Nine power terminals of a motor drive stand in one row on its circuit board. Please design the block that carries and separates them.

Datum is the board's face at the middle of the row. The M4 screws are 11 mm apart. Each terminal is a metal bridge 8.8 mm wide, with its underside 7 mm up and a square nut, 7 × 3.2 mm, beneath it. Its legs go down 6.6 mm before and behind the screw, 3 and 5 mm wide. The front leg's end is spread to hold 1.8 mm below the bridge; the rear one is soldered. M3 screws at 54.5 mm either side hold block and board.

Wires enter from the front. Screws are tightened to 1.2 N·m. Neighbouring poles carry up to 778 V and need 11.2 mm of creepage. Fingers must not reach the board behind. An earthed lid lies 29.7 mm up. Air: 80 °C. Quantity: 20,000 a year.

The block must hold nine nuts against 1.2 N·m, keep 778 V apart and stay stiff at 80 °C. Glass-filled, flame-retardant PA6 does this, and injection moulding forms all nine bays at once.

- **Deck:** 7 mm above the board. Each nut sits in a 7.2 mm square pocket that stops it turning. At the legs the deck is 1.8 mm thick, so the front leg can be spread beneath it.
- **Barriers:** about 1.8 mm thick and 18 mm high, 11 mm over the deck. They also stand out 2 mm in front. Round their ends the path between two front legs is then over 12 mm; flush with the block it would be about 10, under the 11.2 needed.
- **Back wall:** 29 mm high, just under the lid, to keep fingers off the board. The barriers slope up to it, which leaves the screws open to a driver.
- **Ears:** 2.5 mm thick, with 3.4 mm holes for the M3 screws.

The underside is cored out, so the walls stay even and sink less.

The part in CadQuery (millimetres):

```python
"""Terminal housing."""

import cadquery as cq

SIDES = (-1, 1)
M3_CLEAR, M4_CLEAR = 3.4, 4.5
RIB_DRAFT = 0.5
DRAFT = 0.6
ROOT_R = 0.5
SLIP_PLAY = 0.2
BOSS_X = 54.5  # the M3 screws, either side of the row's middle
POLES, POLE_PITCH, TERMINAL_Y = 9, 11, 74
POLE_XS = [(k - (POLES - 1) / 2) * POLE_PITCH for k in range(POLES)]
HOUSING_L, HOUSING_DECK, HOUSING_H, HOUSING_T, HOUSING_POCKET, HOUSING_EAR, HOUSING_EAR_W, GUARD_H = 20, 7, 18, 1.8, 3, 2.5, 9, 29
HOUSING_SCREWS = [(s * BOSS_X, TERMINAL_Y) for s in SIDES]
HOUSING_NOSE, DECK_R = 2, 0.2  # the barriers stand out in front
TERMINAL_T = 1.2
TERMINAL_LEG = 6.6
TERMINAL_NECK = 5
TERMINAL_PIN = 3
NUT_W, NUT_H, NUT_EDGE = 7, 3.2, 0.25  # square nut DIN 557 M4


def outline(w, h, r):
    """A rectangle, rounded by r."""
    return cq.Sketch().rect(w, h).vertices().fillet(r)


def prism(sketch, z0, z1, draft=0, r=0, at=((0, 0),)):
    """Extrudes a sketch from z0 to z1 at each of the places; it narrows by the draft on the way, and its far edges are rounded by r."""
    foot = cq.Plane(origin=(0, 0, z0), xDir=(1, 0, 0), normal=(0, 0, z1 - z0))
    body = cq.Workplane(foot).placeSketch(sketch).extrude(abs(z1 - z0), taper=draft)
    if r:
        body = body.faces(">Z" if z1 > z0 else "<Z").edges().fillet(r)
    shape = body.val()
    return cq.Workplane("XY").pushPoints(list(at)).eachpoint(lambda loc: shape.moved(loc), True)


def shifted(spots, by):
    return [(x + by[0], y + by[1]) for x, y in spots]


width, cell, cells = POLES * POLE_PITCH + HOUSING_T, POLE_PITCH - HOUSING_T, [(x, 0) for x in POLE_XS]

housing = prism(outline(width, HOUSING_L, ROOT_R), 0, GUARD_H, RIB_DRAFT)
housing = housing.union(prism(outline(2 * BOSS_X + HOUSING_EAR_W - 1, HOUSING_EAR_W, HOUSING_EAR), 0, HOUSING_EAR, DRAFT))
# The roots of the ears, where their tops meet the end walls
roots = cq.selectors.BoxSelector(
    (-width / 2 - 0.5, -1, HOUSING_EAR - 0.1), (width / 2 + 0.5, 1, HOUSING_EAR + 0.1)
)
housing = housing.edges("|Y").edges(roots).fillet(2 * ROOT_R)

# A bay for each pole, between barriers; the back wall rises higher and keeps fingers off the board
housing = housing.cut(
    prism(outline(cell + SLIP_PLAY, HOUSING_L, 2 * ROOT_R), GUARD_H, HOUSING_DECK, RIB_DRAFT, DECK_R, shifted(cells, (0, -HOUSING_T)))
)
back = HOUSING_L / 2 - 2 * HOUSING_T
front = (
    cq.Workplane("YZ")
    .workplane(offset=-width)
    .polyline([(-HOUSING_L, HOUSING_H), (0, HOUSING_H), (back, GUARD_H), (-HOUSING_L, GUARD_H)])
    .close()
    .extrude(2 * width)
    .edges(cq.selectors.NearestToPointSelector((0, 0, HOUSING_H)))
    .fillet(HOUSING_EAR)
)
housing = housing.cut(front)
noses = [(x + POLE_PITCH / 2, -HOUSING_L / 2) for x in POLE_XS[:-1]]
housing = housing.union(prism(outline(HOUSING_T, 2 * HOUSING_NOSE, ROOT_R), 0, HOUSING_H, RIB_DRAFT, at=noses))

# Cored from below, and deeper before and behind the nuts
housing = housing.cut(
    prism(outline(cell, HOUSING_L - 2 * HOUSING_T, 2 * ROOT_R), 0, HOUSING_DECK - NUT_H - HOUSING_T, DRAFT, ROOT_R, cells)
)
pockets = [(x, s * (HOUSING_T + (HOUSING_POCKET - HOUSING_L) / 2)) for x in POLE_XS for s in SIDES]
housing = housing.cut(
    prism(outline(cell, HOUSING_POCKET, 2 * ROOT_R), 0, HOUSING_DECK - HOUSING_T, DRAFT, ROOT_R, pockets)
)
housing = housing.cut(
    prism(outline(NUT_W + SLIP_PLAY, NUT_W + SLIP_PLAY, ROOT_R), HOUSING_DECK, HOUSING_DECK - NUT_H, DRAFT, NUT_EDGE, cells)
)
housing = housing.cut(cq.Workplane("XY").pushPoints(cells).circle(M4_CLEAR / 2).extrude(HOUSING_DECK))
for s, leg in zip(SIDES, (TERMINAL_PIN, TERMINAL_NECK)):
    slots = shifted(cells, (0, s * (TERMINAL_LEG - TERMINAL_T / 2)))
    housing = housing.cut(prism(outline(leg + SLIP_PLAY, 2 * TERMINAL_T + SLIP_PLAY, DECK_R), 0, HOUSING_DECK, at=slots))
housing = housing.cut(
    cq.Workplane("XY").pushPoints([(x, 0) for x, _ in HOUSING_SCREWS]).circle(M3_CLEAR / 2).extrude(HOUSING_EAR)
)

result = housing
```
